Where a landing leg meets the body of a spraying drone, two M4 bolts run down through the body's two thin plates. Something solid must fill the space between the plates there, or the bolts would pull them together.

- Distance between the plates: 50 mm.
- The bolts stand upright, 16 mm apart.
- Free room round them: 26 mm along the line of the bolts and 21 mm across it, centred between them.
- A landing at 2 g with a full tank brings up to 33 N m along the line of the bolts, and up to 19 N m across it. Both plates should share it.
- Damp from washing.
- 2,000 a year.

If the two bolts alone resist 33 N m, they form a couple of 33 / 0.016 = 2.1 kN. That presses on one half of the post's end: about 230 mm² beside the hole, so 9 MPa. A plain aluminium block takes that easily, and a block gives the plates more support than two loose sleeves.

So the post is a piece of 6061 flat bar, 25 x 20 mm, sawn to 50 mm and drilled in a jig. The length is the size to watch, because it sets the plates' distance.

Along the bolts, 25 mm leaves 2.25 mm outside each 4.5 mm hole and stays within the free room. Across them, the 20 mm width gives 19 N m a lever of about 8 mm, so 2.4 kN presses on a strip along the edge: some 24 MPa on 4 x 25 mm. The holes run the whole length with clearance, so that the bolts clamp both plates and the post as one stack. It is tumbled and anodised.

CAD program (build123d, mm):

```python
"""Leg post, standing on z = 0, its middle at x = -5. The leg's two bolts pass through it, so that both plates share the leg's moment."""

from build123d import *

FRAME_H = 50
SOCKET_SCREWS = (-13, 3)
LEG_POST = (25, 20)                              # along the line of the bolts, and across it
CLEAR = {3: 3.4, 4: 4.5, 5: 5.5}
UP, DOWN = (Align.CENTER, Align.CENTER, Align.MIN), (Align.CENTER, Align.CENTER, Align.MAX)


def sink(d, depth):
    """A flat-bottomed hole down from each current place."""
    Cylinder(d / 2, depth, align=DOWN, mode=Mode.SUBTRACT)


with BuildPart() as block:
    with Locations((sum(SOCKET_SCREWS) / 2, 0, 0)):
        Box(*LEG_POST, FRAME_H, align=UP)
    with Locations(*[(x, 0, FRAME_H) for x in SOCKET_SCREWS]):
        sink(CLEAR[4], FRAME_H)

result = block.part
```
